Twenty-eight flat magnets, 12 x 6 x 1.7 mm, need a carrier that closes their magnetic circuit and spins them at up to 3,360 rpm round a stator, with their inner faces 30.4 mm from the axis. The carrier stands on a 67 mm aluminium plate with a register 64.44 mm across and 2.6 mm high, and the magnets begin at the top of that register. Fixed parts close in to 68.2 mm diameter near the plate and lie 15.6 mm above the carrier's seat; the joint passes 1.4 N m and gets warm, and the yearly need is 3,000.

The circuit needs iron, and mild steel S235 carries the flux well and turns easily from tube. The bore follows from the magnets: 64.5 mm puts their faces at 30.4 mm with a thin bond line behind. Outside I stop at 67 mm, which keeps 0.6 mm clear of the case.

That makes the wall 1.25 mm. Half of each 6 mm pole passes through it, at about 2.4 times the field in the gap, so the steel works close to saturation. The case leaves little room for more.

The ring is 15 mm high, covers the magnets with 0.4 mm to spare and stays 0.6 mm under the fixed parts. It is bonded to the plate, because the aluminium grows more than steel and a press fit would yield this thin wall when hot. The bond sees under 0.1 MPa at peak torque. Blackening protects the steel.

CAD program (CadQuery, mm):

```python
"""Rotor ring."""

import cadquery as cq

LEAD_IN = 0.3  # chamfer on the bore's lower end, which slips over the register, and on the outer top edge
EDGE = 0.2  # broken edges
ROTOR_D = 67
ROTOR_BORE = 64.5
ROTOR_H = 15

BORE_EDGE = cq.selectors.RadiusNthSelector(0)
OUTER_EDGE = cq.selectors.RadiusNthSelector(-1)

ring = (
    cq.Workplane("XY")
    .circle(ROTOR_D / 2)
    .circle(ROTOR_BORE / 2)
    .extrude(ROTOR_H)
    .faces("<Z").edges(BORE_EDGE).chamfer(LEAD_IN)
    .faces("<Z").edges(OUTER_EDGE).chamfer(EDGE)
    .faces(">Z").edges(OUTER_EDGE).chamfer(LEAD_IN)
    .faces(">Z").edges(BORE_EDGE).chamfer(EDGE)
)

result = ring
```
